Scrap and dust must be kept off the cylinders and slides in the middle of a tray gripper. The datum is the back of the gripper's base plate, and its centre line.
- The base plate is 480 mm wide, 160 mm high and 12 mm thick.
- The moving slides reach 52 mm forward and 75 mm above and below the middle. Sideways they lie 132 to 240 mm from the middle with the jaws open, and 30 mm further in with them closed.
- Screw heads on the slides reach 55 mm forward, and a fixed rack guide reaches 79 mm below the middle.
- The fingers' pads come in to 170 mm from the middle on each side.
- Trays start 63 mm forward of the datum.
- Four 4 mm air hoses leave upward, 29 mm forward, at 38 and 90 mm on either side of the middle.
- It has to come off without disconnecting a hose, as the gripper's mounting screws are behind it.
- Every gram counts against the robot's payload. 400 a year.

I wrap the front, top and bottom with one U of sheet and leave the sides open for the slides to run out. Two bends in 2 mm 5052 alloy make it, and this alloy bends without cracking at a 3 mm inside radius. A moulded cover would need a tool for 400 pieces a year.

The U fits over the 160 mm plate and is 60 mm deep, 3 mm short of the trays. Inside, it clears the slides by 6 mm in front and 5 mm above and below. The tightest gaps are 3 mm at the slides' screw heads and 1 mm under the rack guide. At 274 mm wide the front and bottom end 33 mm before the pads at their innermost.

A top of that width would leave most of the slides bare: it would cover only 5 mm of each slide's 108 mm with the jaws open, and 35 mm with them closed. So the flat of the top is as wide as the plate, 480 mm, with its corners rounded to 5 mm. The flat ends 55 mm forward, where the bend begins and 3 mm past the slides, and the extra width adds about 60 g. It stops what falls from above; dust can still drift in from the front and sides, where the fingers and slides need the room.

Four slots, 10 mm wide, run in from the top's rear edge past the hoses. Because they are open at the back, the guard pulls straight off forward and the hoses stay connected. But in front of the plate each slot leaves a hole 10 mm wide and 25 mm long over the cylinders, where scrap could fall in round the hose. So a strip of 1 mm NBR rubber, 220 mm long, is glued under the top, from 13 to 45 mm forward. It has a slit for each hose, open at the back and ending in a 4 mm hole. The strip adds about 9 g and clears the slides by 4 mm; the model shows the sheet alone. Three M4 screws at the top and three at the bottom go into the plate's edges. It is deburred and anodised before the strip is glued on.

CAD program (OpenSCAD, mm):

```openscad
/*
Gripper guard.

The part's origin is at the back of the base plate, in the middle of its top edge, 80 above the centre line. x points forward and z up.
GRIPPER_BACK, GRIPPER_FRONT, CYLINDER_X, GUARD_FRONT and the points of GUARD_SCREWS count x from the robot's flange, 22 behind the plate's back,
and GUARD_SCREWS counts z from the centre line.
*/

$fn = 96;
eps = 0.01;

CLEARANCE = 4.5;  // hole for an M4 screw

SHEET = 2;  // thickness of the guard's sheet
GRIPPER_BACK = 22;
GRIPPER_FRONT = 34;
GRIPPER_HALF_WIDTH = 240;
GRIPPER_HALF_HEIGHT = 80;
CYLINDER_SIDE = 34;
CYLINDER_X = GRIPPER_FRONT + CYLINDER_SIDE / 2;
CYLINDER_PORTS = [38, 90];
GUARD_FRONT = 82;
GUARD_RADIUS = 3;  // inside the bends
GUARD_WIDTH = 274;
GUARD_LEG = GUARD_FRONT - GRIPPER_BACK - SHEET - GUARD_RADIUS;  // it ends where the bend begins
CORNER = 5;
GUARD_SCREWS = [for (a = [1, -1], y = [-126, 0, 126]) [28, y, a * GRIPPER_HALF_HEIGHT]];
SLOT_RADIUS = 5;
SLOT_BACK = -8;
SLOT_FRONT = CYLINDER_X - GRIPPER_BACK + 3;

// One side of the bent sheet, in x and z, with radius r round both bends.
module bend_outline(r, back = 0) {
    low = -2 * GRIPPER_HALF_HEIGHT + GUARD_RADIUS;
    high = -GUARD_RADIUS;
    hull() {
        for (z = [low, high])
            translate([GUARD_LEG, z]) circle(r);
        translate([back, low - r]) square([1, high - low + 2 * r]);
    }
}

module bend() {
    rotate([90, 0, 0])
        linear_extrude(GUARD_WIDTH, center = true)
            difference() {
                bend_outline(GUARD_RADIUS + SHEET);
                bend_outline(GUARD_RADIUS, back = -eps);
            }
}

// Over the slides with the jaws open.
module guard_top() {
    linear_extrude(SHEET)
        offset(r = CORNER)
            translate([CORNER, CORNER - GRIPPER_HALF_WIDTH])
                square([GUARD_LEG - 2 * CORNER, 2 * (GRIPPER_HALF_WIDTH - CORNER)]);
}

// A slit rubber strip, glued underneath, shuts the slots round the hoses. It is not drawn.
module guard_slot() {
    translate([0, 0, -eps])
        linear_extrude(SHEET + 2 * eps)
            hull()
                for (x = [SLOT_BACK, SLOT_FRONT])
                    translate([x, 0]) circle(SLOT_RADIUS);
}

difference() {
    union() {
        guard_top();
        bend();
    }
    translate([-GRIPPER_BACK, 0, -GRIPPER_HALF_HEIGHT])
        for (p = GUARD_SCREWS)
            translate(p)
                cylinder(d = CLEARANCE, h = 2 * (SHEET + eps), center = true);
    for (y = CYLINDER_PORTS, a = [-1, 1])
        translate([0, a * y, 0]) guard_slot();
}
```
